A toy robot's trailing wheel swivels on this pin, which holds its acetal fork to an ABS plate. Measured from the plate's bearing pad, the plate has a blind hole 2.98 mm across and 3.5 mm deep, with a small countersink. The fork has a 3.25 mm bore through a boss 3.2 mm high and 7 mm across. The fork has to turn freely by hand and never come off. If a child pulls on the wheel, the pin may have to hold the fork with about 50 N before the whole wheel unplugs from the robot. Production runs at 10,000 a year.

The plate must grip the pin while the fork turns on it. A steel pin with a head does both, and cold heading forms it from wire with almost no waste. C10C is soft enough for that, and zinc plating keeps off rust.

The shank is 3 mm across, which leaves 0.25 mm of play in the fork. It is 7 mm long: 3.5 mm in the plate, 3.2 mm through the fork and 0.3 mm of float. Only the tip is knurled, to 3.2 mm, so it passes the bore and then bites into the ABS.

The head is 4.5 mm across and 1 mm thick, wider than the bore. At its rim, 50 N bends the shank by 50 × 2.25 = 113 N·mm, or 42 MPa, and pulls it with 7 MPa. Both are small for steel. The knurl's grip in the ABS needs a pull test.

The model, in build123d:

```python
"""Swivel pin, head up. Its tip is on z = 0, the floor of the plate's hole, 3.5 below the bearing pad.
Knurled to 3.2 at its tip, which passes the fork's greased bore and bites into the plate; the knurl is not drawn."""

from build123d import *

SWIVEL_L = 7
AXLE_D = 3
AXLE_TIP = 0.3
AXLE_HEAD_D = 4.5
AXLE_HEAD_T = 1
UP = (Align.CENTER, Align.CENTER, Align.MIN)
length = SWIVEL_L

with BuildPart() as pin:
    Cylinder(AXLE_D / 2, length, align=UP)
    with Locations((0, 0, length)):
        Cylinder(AXLE_HEAD_D / 2, AXLE_HEAD_T, align=UP)
    rims = pin.edges().filter_by(GeomType.CIRCLE).sort_by(Axis.Z)
    chamfer([rims[0], rims[-1]], AXLE_TIP)

result = pin.part
```
